This plate closes the left foot of a toy robot from below and clamps it to the body.

- Datum: table and the robot's upright axis.
- Foot: a recess from 0.4 to 2.7 mm up, with a step above it. The outline is an egg 56.4 mm wide, reaching 33.8 mm to the toe and 45.8 mm to the heel from a point 39.2 mm out and 3.5 mm ahead of the axis, toes turned out by 6 degrees.
- Body: two pegs, 5.2 mm across with 2.05 mm pilots, end 7 mm up, 31 mm out, at 17 mm ahead and 11 mm behind.
- Two thread-forming screws, 2.6 x 8 mm, with heads 4.9 mm across and 2.2 mm high, go up into the pegs.
- Two rubber pads, 12 mm across and 1.5 mm thick, go under it.
- The robot weighs 380 g, centred on the axis. A 1.6 N key push at the front, 50 mm up, must not tip it.
- A 90 N pull on the foot lands on this plate.
- Indoors; 100,000 a year.

Two things settle the plate: where the pads go and how it reaches the pegs.

The heel pad sits as far back as the outline allows, with its edge 40.5 mm behind the axis. A push 50 mm up then lifts the toes at 3.7 N x 40.5 / 50 = 3.0 N, nearly twice the 1.6 N push. Both pads lie in recesses 1 mm deep that locate them, and stand 0.5 mm proud so that only rubber touches the table.

The plate is 2.2 mm thick and has 0.15 mm of play in the foot. Two tubes, 8 mm across, rise to the peg tips. The screw heads lie up inside them on 1.6 mm floors, clear of the table, and each screw bears 45 N of a pull midway between them.

It is injection-moulded ABS. A flat of 0.4 mm at the heel sinks the gate's mark, which would otherwise foul the close fit.

CAD program (build123d, mm):

```python
"""Left sole."""

import functools
import math
from build123d import *

RIB = 1.2
PLAY = 0.15
DRAFT = 0.7
CLEAR_D = 2.9
WELL_D = 5.6
WELL_OUT_D = 8
WELL_FLOOR = 1.6
GATE_FLAT = 0.4
FOOT_AT = (39.2, -3.5)
FOOT_W = 58.8
FOOT_TOE = 35
FOOT_WAIST = 31.5
FOOT_HEEL = 47
FOOT_SPLAY = 6
FOOT_Z = 0.4
FOOT_PEGS, FOOT_PEG_Z, SOLE_T = [(31, -17), (31, 11)], 7, 2.3
PADS, PAD_D, PAD_T = [(45, -26), (35.2, 34.5)], 12, 1.5  # the heel pads stand nearly twice a key's 1.6 N before the toes lift
X, Y, Z = Vector(1, 0, 0), Vector(0, 1, 0), Vector(0, 0, 1)


def tan(degrees):
    return math.tan(math.radians(degrees))


def peg(at, way, d, length, draft=DRAFT):
    """A round boss or hole, d across where it starts, that widens by its draft."""
    plane = Plane(at, z_dir=way)
    return Solid.make_cone(d / 2, d / 2 + length * tan(draft), length, plane) if draft else Solid.make_cylinder(d / 2, length, plane)


def loop(points, even=True):
    """A smooth closed curve through the points."""
    way = (points[1] - points[-1]) * (2 / 3) - (points[2] - points[-2]) / 12
    if even:
        return Edge.make_spline([*points, points[0]], [way, way], parameters=list(range(len(points) + 1)), scale=False)
    return Edge.make_spline([*points, points[0]], [way.normalized()] * 2, scale=False)


def gate_flat(piece, way=X):
    """The plane that takes a hidden flat for the gate off a piece's far end."""
    return Plane(way * (piece.bounding_box().max.dot(way) - GATE_FLAT), z_dir=-way)


def footprint(z, full=1.0, less=0.0, first=0):
    """The foot's egg-shaped outline at height z, scaled by full and smaller by less: 16 points, of which number 12, counted from 0, is the heel."""
    ring = [(math.cos(k * math.pi / 8), math.sin(k * math.pi / 8)) for k in range(first, first + 16)]
    reach = lambda s: FOOT_WAIST + ((FOOT_TOE if s > 0 else FOOT_HEEL) - FOOT_WAIST) * abs(s)
    points = [Vector(-c * (FOOT_W / 2 * full - less), -s * (reach(s) * full - less), z).rotate(Axis.Z, FOOT_SPLAY) + Vector(FOOT_AT) for c, s in ring]
    return Wire([loop(points)])


def sole_form(less, z0, z1):
    return Solid.extrude(Face(footprint(z0, 1, less, 12)), Z * (z1 - z0))


@functools.cache
def sole():
    with BuildPart() as part:
        add(sole_form(RIB + PLAY, FOOT_Z + 0.1, FOOT_Z + SOLE_T))
        split(bisect_by=gate_flat(part.part, Y))
        add([peg((x, y, FOOT_PEG_Z), -Z, WELL_OUT_D, FOOT_PEG_Z - 1) for x, y in FOOT_PEGS])
        add([peg((x, y, FOOT_PEG_Z - WELL_FLOOR), -Z, WELL_D, 7) for x, y in FOOT_PEGS], mode=Mode.SUBTRACT)
        add([peg((x, y, 0), Z, CLEAR_D, 10, 0) for x, y in FOOT_PEGS], mode=Mode.SUBTRACT)
        add([peg((x, y, PAD_T), -Z, PAD_D + 0.3, 2, 0) for x, y in PADS], mode=Mode.SUBTRACT)
    return part.part


with BuildPart() as part:
    add(sole())

result = part.part
```
